Top shell of a pool robot, 20,000 a year. Datum: middle of the front axle, y rearward, z up, mm.

- Chassis: opening 285 wide, from y = −25.4 to 367. Foam tape inside stands up to z = 58.5 and is to be pressed down to 57. Six lugs with 3.3 holes end at z = 57, x = ±154.5, y = 62, 170, 300; above each the chassis wall is notched 14.6 wide.
- Filter canister: flange 224 by 166, centred at y = 85, underside at z = 86; body below it 212 by 154. It lifts straight out under a hinged lid.
- Hinge blocks screw on at x = ±38, y = 199, z = 153.5; latch at x = 0, y = −13.8, z = 86; lamp at x = ±46, y = 180, z = 86. The lid must stop at 100°; its front tab, 44 wide, rests at z = 108.5. The lamp's lead goes down at x = −28.
- Pump outlet: 74 mm collar on an axis leaning 22° rearward through y = 297, z = 142, where its 97 mm flange rests on the hood and covers the gap round the collar.
- A 9 mm cable enters by an M16 gland, which may not take its pull.
- Suction below: up to 10 kPa. Sun, chlorine.

The hood is a large visible shell under suction, in the sun. I mould it in ASA, 2.5 mm thick.

- The skin is domed, rising 110 mm above its rim with long curves at front and tail. A flat roof would sag under 10 kPa.
- A well 236 by 194 mm sinks to a shelf at z = 86. The shelf's opening is 214 by 156 mm, so the canister's body passes and its flange rests on about 5 mm nearly all round. Shelf and flange together shut the suction side but for small leaks.
- The rim fits inside the chassis with 0.5 mm of play at each side, 0.6 mm at the tail and 1 mm at the nose, and presses on the tape. Six outside tabs, 3 mm thick, take the screws, so none of their holes opens into the suction side.
- A flared nozzle carries the outlet.
- Under the roof, two gusseted bosses with a notched web between them give the cable a place to be clamped beside the gland, which then only has to seal.
- Two fins behind the hinge stop the lid.

The part in build123d (millimetres):

```python
"""Hood."""

import functools
import math
from build123d import *

SLOPE = 0.0105  # draft, 0.6 degrees
WALL = 3  # the tabs
SHELL = 2.5  # the hood's skin
BOSS, PILOT, CLEAR = 8.6, 3.3, 4.6  # for a 4.2 thread-forming screw
SMALL_BOSS = 6.2
SMALL_PILOT = 2.3
VENT = 2.5
WHEELBASE = 275
MODULE = 2
RING_TEETH = 90
DRIVE_TEETH = 24
DRIVE_ANGLE = 188
HOOD_TAB_X, HOOD_TABS = 154.5, (62, 170, 300)
HOOD_Z, HOOD_HEIGHT, HOOD_X, HOOD_FRONT, HOOD_REAR = 57, 110, 142.2, -24.4, 366.4
HOOD_SHOULDERS = (58, 140, 200)  # how far the side, the front and the tail curve in
HOOD_ROWS = [(0, 6, 27), (15, 22, 36), (30, 36, 44), (45, 44, 50), (60, 46, 50), (74, 38, 40), (88, 22, 22)]  # angle up the shoulder, front and rear corner radius
WELL, SHELF = (118, -4, 190, 24), 86
HINGE_Y = 199
HINGE_R = 5.5
HINGE_FLOOR = 153.5
TONGUE_X = 22
HINGE_SCREW_X = 38
LID_REST_X = 20
LID_REST = [(156, 207.7, 243), (180, 209.55, 214)]
LATCH_X = 13
LATCH_SCREW_Y = -13.8
LID_TAB_LOW = 108.5
RELIEF_Y, RELIEF_Z, HOOD_VENT = 229, 165, (58, 207)
ANCHOR_X = 42
ANCHOR_Z = 122
ANCHOR_PITCH = 22
ANCHOR_GRIP = 1.2
LAMP_Y = 180
LAMP_SCREW_X = 46
LAMP_LEAD_X = -28
OUTLET_W, OUTLET_R = 173, 50.5
FINE = (103, 11, 159, 10)
PUMP_LEAN, PUMP_Y = 22, 24
GUIDE_R = 34.4
FLOAT_CABLE_D = 9
UP, DOWN = (0, 0, 1), (0, 0, -1)
SIDES = (1, -1)  # the robot's left, then its right


def polar(r, angle):
    return r * math.cos(math.radians(angle)), r * math.sin(math.radians(angle))


DRIVE_Y, DRIVE_Z = (a + b for a, b in zip((WHEELBASE, 0), polar((RING_TEETH - DRIVE_TEETH) * MODULE / 2, DRIVE_ANGLE)))
BLOCK = Pos(0, DRIVE_Y, DRIVE_Z) * Rot(-PUMP_LEAN, 0, 0)  # in the robot's frame
PUMP = BLOCK * Pos(0, PUMP_Y, 0)


def oblong(x0, x1, y0, y1, r=0):
    return [(x0, y0, r), (x1, y0, r), (x1, y1, r), (x0, y1, r)]


def centred(half, y0, y1, r=0):
    return oblong(-half, half, y0, y1, r)


def outline(corners, inset=0):
    """A closed wire through corners (x, y, radius), moved inward by inset."""
    points = [Vector(c[0], c[1]) for c in corners]
    sense = math.copysign(1, sum(a.cross(b).Z for a, b in zip(points, points[1:] + points[:1])))
    ends = []
    for k, point in enumerate(points):
        come, go = (point - points[k - 1]).normalized(), (points[(k + 1) % len(points)] - point).normalized()
        turn = math.atan2(come.cross(go).Z, come.dot(go))
        corner = point + Vector(UP).cross(come + go) * (sense * inset / (1 + come.dot(go)))
        radius = corners[k][2] if len(corners[k]) > 2 else 0
        reach = max(radius - inset * math.copysign(1, turn * sense), 0.3) * math.tan(abs(turn) / 2) if radius else 0
        ends.append((corner - come * reach, come, corner + go * reach))
    edges = []
    for (start, come, end), following in zip(ends, ends[1:] + ends[:1]):
        if start != end:
            edges.append(Edge.make_tangent_arc(start, come, end))
        edges.append(Edge.make_line(end, following[0]))
    return Wire(edges)


def sketch(corners, z=0, inset=0, on=Plane.XY):
    return on.offset(z) * Face(outline(corners, inset))


def block(corners, z0, z1, inset=0, on=Plane.XY, slope=SLOPE):
    """An outline drawn from z0 to z1, narrowing by the draft as it goes."""
    if not slope:
        return Solid.extrude(sketch(corners, z0, inset, on), on.z_dir * (z1 - z0))
    return Solid.make_loft([on.offset(z) * outline(corners, inset + abs(z - z0) * slope) for z in (z0, z1)], ruled=True)


def prism(corners, z0, z1, inset=0, on=Plane.XY):
    return block(corners, z0, z1, inset, on, 0)


def peg(at, d, length, way=UP, slope=SLOPE):
    """A boss or a cored hole: d across where it starts, narrowing by the draft."""
    return Solid.make_cone(d / 2, d / 2 - length * slope, length, Plane(at, z_dir=way))


def pin(at, d, length, way=UP):
    return Solid.make_cylinder(d / 2, length, Plane(at, z_dir=way))


def cut(*solids):
    add(list(solids), mode=Mode.SUBTRACT)


def trim(solid):
    add(solid, mode=Mode.INTERSECT)


def both(*solids):
    """Features of the left side, and their images on the right."""
    return [*solids, *(solid.mirror(Plane.YZ) for solid in solids)]


@functools.cache
def dome(inset):
    """The hood's skin, lofted through plan sections that climb its shoulders."""
    plans = []
    for angle, front_r, rear_r in HOOD_ROWS:
        level, rise = polar(1, angle)
        z = HOOD_Z + (HOOD_HEIGHT - inset) * rise
        side, front, rear = (shoulder * (1 - level) + inset * level + 0.02 * (z - HOOD_Z) for shoulder in HOOD_SHOULDERS)
        x, y0, y1, r0, r1 = HOOD_X - side, HOOD_FRONT + front, HOOD_REAR - rear, front_r - inset * level, rear_r - inset * level
        plans.append(Pos(0, 0, z) * outline([(-x, y0, r0), (x, y0, r0), (x, y1, r1), (-x, y1, r1)]))
    return Solid.make_loft(plans)


def hood_body(inset):
    """The dome with its outlet nozzle and cable pad, less the canister's well and the hinge and latch pockets."""
    flare = math.tan(math.radians(PUMP_LEAN + 2))
    with BuildPart() as body:
        add(dome(inset))
        add(PUMP * peg((0, 0, OUTLET_W - inset), 2 * OUTLET_R - 1.3 * inset, 36 - inset, DOWN, -flare))
        add(peg((0, RELIEF_Y, RELIEF_Z - inset), 29 - 1.6 * inset, 12, DOWN, -0.2))
        cut(block(centred(*WELL), SHELF - inset, 175, -inset, slope=-SLOPE),
            block(centred(46, 180, HINGE_Y + HINGE_R + 0.9, 2), HINGE_FLOOR - inset, 175, -inset, slope=-SLOPE),
            block(centred(LATCH_X + 0.3, -30, 0), SHELF - inset, 130, -inset, slope=-SLOPE))
    return body.part


def outlet_hole():
    return Solid.extrude(Pos(0, 0, -8) * PUMP * Pos(0, 0, OUTLET_W - SHELL / 2) * Face(Wire.make_circle(GUIDE_R + 4.5)), Vector(0, 0, 16))


def anchor_screws():
    return [(ANCHOR_X, RELIEF_Y + k * ANCHOR_PITCH / 2) for k in SIDES]


def cable_anchor():
    """Two gusseted bosses under the roof, with a notched web between them; the clamp squeezes the cable into the notch."""
    roof, height = HOOD_Z + HOOD_HEIGHT, FLOAT_CABLE_D - ANCHOR_GRIP
    gussets = [Solid.make_loft([Pos(ANCHOR_X, y, z) * outline(oblong(-reach, reach, -half, half)) for z, reach, half in ((ANCHOR_Z + 2, 3.5, 0.7), (roof, 27, 1.2))], ruled=True)
               for _, y in anchor_screws()]
    with BuildPart() as anchor:
        add([*(peg((x, y, ANCHOR_Z), BOSS - 0.8, roof - ANCHOR_Z, slope=-SLOPE) for x, y in anchor_screws()), *gussets,
             block(oblong(ANCHOR_X - 1, ANCHOR_X + 1, RELIEF_Y - ANCHOR_PITCH / 2, RELIEF_Y + ANCHOR_PITCH / 2), ANCHOR_Z, roof, slope=-SLOPE)])
        trim(dome(SHELL / 2))
        cut(pin((ANCHOR_X - 3, RELIEF_Y, ANCHOR_Z + height - FLOAT_CABLE_D / 2), FLOAT_CABLE_D, 6, (1, 0, 0)),
            block(oblong(ANCHOR_X - 3, ANCHOR_X + 3, RELIEF_Y - FLOAT_CABLE_D / 2 - 0.1, RELIEF_Y + FLOAT_CABLE_D / 2 + 0.1), ANCHOR_Z, ANCHOR_Z + height - FLOAT_CABLE_D / 2, slope=0.02),
            *(peg((x, y, ANCHOR_Z), PILOT + 0.2, roof - ANCHOR_Z) for x, y in anchor_screws()))
    return anchor.part


under = SHELF - 1
screws = [(0, LATCH_SCREW_Y, SHELF), *((k * LAMP_SCREW_X, LAMP_Y, SHELF) for k in SIDES), *((k * HINGE_SCREW_X, HINGE_Y, HINGE_FLOOR) for k in SIDES)]
with BuildPart() as hood:
    add(hood_body(0))
    add(both(Solid.make_loft([Pos(LID_REST_X, 0, z) * outline(centred(half, front, rear)) for (z, front, rear), half in zip(LID_REST, (1.5, 1.2))], ruled=True)))
    cut(hood_body(SHELL))
    add(both(*(prism(oblong(HOOD_X - 1.5, HOOD_TAB_X + 5.5, y - 7, y + 7), HOOD_Z, HOOD_Z + WALL) for y in HOOD_TABS)))
    add([*(peg((x, y, z - 1), SMALL_BOSS, 10, DOWN) for x, y, z in screws), cable_anchor()])
    cut(prism(centred(*FINE), SHELF - 4, SHELF + 1, -4.2), outlet_hole(), pin((0, RELIEF_Y, RELIEF_Z - 4), 16.2, 5),
        block(centred(TONGUE_X + 1, -12, 0), LID_TAB_LOW, 130, slope=-SLOPE),  # the lid's tab rests here
        prism(oblong(LAMP_LEAD_X - 2.5, LAMP_LEAD_X + 2.5, FINE[2], LAMP_Y + 2.5, 2.4), under - 3, under + 2),  # the lamp's lead slips in here
        *(pin(at, SMALL_PILOT, 9, DOWN) for at in screws),
        *both(*(pin((HOOD_TAB_X, y, HOOD_Z), CLEAR, WALL) for y in HOOD_TABS), pin((*HOOD_VENT, RELIEF_Z + 2), VENT, 9, DOWN)))

result = hood.part
```
